- Closes the motor end of a linear axis and carries its cable connector.
- Datum: the body's end face at x = 0; y from the middle, z from the mounting face.
- The axis is 160 wide up to z = 60. Above that, a crowned cover 136 wide rises to z = 92.
- M4 threads in the end face: y = ±74, z = 7 and 54.
- The cover is screwed down at this end: M4 at y = ±21, 7 in from the end face, onto supports at z = 86. The cap must provide them.
- Connector: flange 33 square, at y = 0, z = 38. Four 2.9 mm tapping screws sit on a 25 mm square. Its back is 22 in diameter and 8 long.
- The motor's encoder begins 20 inside the end face, and leads must bend in front of it.
- The cap may add 20 mm to the axis.
- Indoor dust; plugs are changed by hand. 100 a year.

Thin walls, a crowned outline and two projecting lugs would all draw from a mould along x, with side pins only for the upright holes in the lugs, but 100 caps a year don't repay a mould. The cap is printed in PA12 powder.

It is a hollow shell 17 mm deep. Its front wall is 4 mm thick up to z = 56 and 8 mm from there to z = 64, where the bevel begins and thins it to 5.7 mm at z = 76. Above that the cap is solid. Behind the connector a 33 mm square pad thickens the wall to 8 mm, so the tapping screws have 6.5 mm of plastic to hold in. The connector's back ends about level with the pad, which leaves 29 mm for the leads to bend before the encoder.

Two lugs, 12 wide and 10 high, reach 14 mm into the axis at z = 76 to 86. Each has a 5 mm hole for a heat-set M4 insert, since a thread cut in the plastic would wear each time the cover comes off.

Four counterbored holes at the corners leave 12 mm under the M4 heads. The outer edges are rounded by 1.5 mm, and the upper front edge is bevelled.

CAD program (OpenSCAD, mm):

```openscad
// Y motor cap.

$fn = 96;
eps = 0.01;

clear = 4.5;  // ISO 273 medium
counterbore = 8;
insert_d = 5;
tapping_pilot = 2.3;

socket_flange = 33;
socket_holes = 25;
socket_back = 22;

half = 80;
height = 92;
crown = 290;
cover = 68;
seam = 22;
shoulder = 60;
cap = 17;
band = 48;
socket = 38;
cover_holes = 21;

relief = 1;
port = 6;
end_screw = 7;
lug = [14, 12, 10];
corner = 7;
cap_grip = 12;  // grip: the thickness under a screw's head

pad = height - 6;  // underside of the cover's screw ribs
ports = [relief + port, shoulder - port];
wall = 4;
edge = 1.5;

function pair(half, middle = 0) = [middle - half, middle + half];

module rectangle(xs, ys, radius = 0) {
    offset(r = radius) offset(delta = -radius)
        translate([xs[0], ys[0]])
            square([xs[1] - xs[0], ys[1] - ys[0]]);
}

module along_x(start, end) {
    translate([start, 0, 0])
        rotate([90, 0, 90])
            linear_extrude(end - start)
                children();
}

module along_y(start, end) {
    translate([0, end, 0])
        rotate([90, 0, 0])
            linear_extrude(end - start)
                children();
}

module block(xs, ys, zs) {
    translate([xs[0], ys[0], zs[0]])
        cube([xs[1] - xs[0], ys[1] - ys[0], zs[1] - zs[0]]);
}

module drill_x(start, end, y, z, d) {
    translate([start, y, z])
        rotate([0, 90, 0])
            cylinder(d = d, h = end - start);
}

// The outline of the top cover, filled down to low.
module crowned(low) {
    intersection() {
        offset(r = corner) offset(delta = -corner)
            intersection() {
                translate([0, height - crown]) circle(crown, $fn = 720);
                rectangle(pair(cover), [0, 2 * height]);
            }
        rectangle(pair(cover + 1), [low, 2 * height]);
    }
}

// A convex outline, extruded to the cap's depth with its front edge rounded.
module rounded_front() {
    hull()
        for (a = [0 : 7.5 : 90])
            along_x(edge * (1 - sin(a)) - cap, 0)
                offset(delta = -edge * (1 - cos(a)))
                    children();
}

module shell() {
    difference() {
        union() {
            rounded_front() rectangle(pair(half), [relief, shoulder], 3);
            rounded_front() crowned(shoulder - 5);
        }
        along_y(-band, band)
            polygon([
                [-cap - 1, shoulder + 4],
                [-cap, shoulder + 4],
                [4 - cap, height - 7],
                [11 - cap, height + 1],
                [-cap - 1, height + 1]
            ]);
        along_x(wall - cap, eps)
            rectangle(pair(half - 2 * port), [relief + wall, shoulder - wall], 3);
        along_x(2 * wall - cap, eps)
            rectangle(pair(cover - wall), [seam, pad - lug[2]], 3);
    }
}

difference() {
    union() {
        shell();
        for (y = pair(cover_holes))
            block([-eps, lug[0]], pair(lug[1] / 2, y), [pad - lug[2], pad]);
        block([wall - cap - eps, 2 * wall - cap], pair(socket_flange / 2), pair(socket_flange / 2, socket));
    }

    for (y = pair(cover_holes))
        translate([end_screw, y, pad - lug[2] - eps])
            cylinder(d = insert_d, h = lug[2] + 2 * eps);

    // For a socket screw whose head bears at each place.
    for (y = pair(half - port), z = ports) {
        drill_x(-cap_grip - eps, eps, y, z, clear);
        drill_x(-cap - 1, -cap_grip, y, z, counterbore);
    }

    drill_x(-cap - eps, 0, 0, socket, socket_back + 0.5);
    for (y = pair(socket_holes / 2), z = pair(socket_holes / 2, socket))
        drill_x(-cap - eps, 0, y, z, tapping_pilot);
}
```
